- Middle cross member of a couch's sliding leg carriage. It joins the two rails and takes the end-stop load.
- Datum: its middle, at the height of the rails' top faces. The rails' outer sides are 298 mm to each side, and each is 30 mm wide.
- The pad frames lie 22 mm above the datum.
- A welded-in boss, 20 mm in diameter, passes upright through the member 35 mm to the near side. A stop post hangs from it and takes up to 2 kN lengthwise, 23 mm below the datum.
- A pad actuator hangs 172 mm to the near side and pulls lengthwise with 3500 N, in the same direction, on a pin 48 mm below the datum. Link lugs hang on each side, with their outer faces 205 mm from the middle.
- Indoor use. Yearly need: 400.

There are only 22 mm of height, but the large forces run lengthwise and bend the member flat. So the tube lies flat: 60 mm along the couch, 20 mm high, with a 2.5 mm wall in S355. That leaves 2 mm under the pad frames.

With both loads at once, the worst place is the boss, with about 497 N m. That gives about 110 MPa. The boss's 20 mm hole is in the middle of the two wide walls, where this bending stresses them least, so it costs only about 2% of the stiffness. The actuator and the stop post also twist the tube, with about 200 N m at its near end, and a closed section takes this at some 40 MPa.

The hole goes through both walls, so the boss is welded above and below and cannot rock. The tube is sawn to 596 mm, flush with the rails' outer sides, drilled, welded on top of the rails and powder coated with the carriage.

The part in CadQuery (millimetres):

```python
"""Carriage stop tube. X runs across the couch from the tube's near end, 298 mm from the datum; z = 0 is the tube's half height, 10 mm above the datum."""

"""A box section from x = 0 to length."""

import cadquery as cq

FLAT_TUBE = (60, 20, 2.5)
STOP_BOSS = (20, 23)
BUFFER_AT = (-35, -10)
RAIL_Y = (268, 298)
length = 2 * RAIL_Y[1]

w, h, wall = FLAT_TUBE
bore = (
    cq.Workplane("YZ")
    .rect(w - 2 * wall, h - 2 * wall)
    .extrude(length)
    .edges("|X")
    .fillet(wall)
)
boss_hole = (
    cq.Workplane("XY")
    .center(RAIL_Y[1] + BUFFER_AT[0], 0)
    .circle(STOP_BOSS[0] / 2)
    .extrude(h, both=True)
)

result = (
    cq.Workplane("YZ")
    .rect(w, h)
    .extrude(length)
    .edges("|X")
    .fillet(2 * wall)
    .cut(bore)
    .cut(boss_hole)
)
```
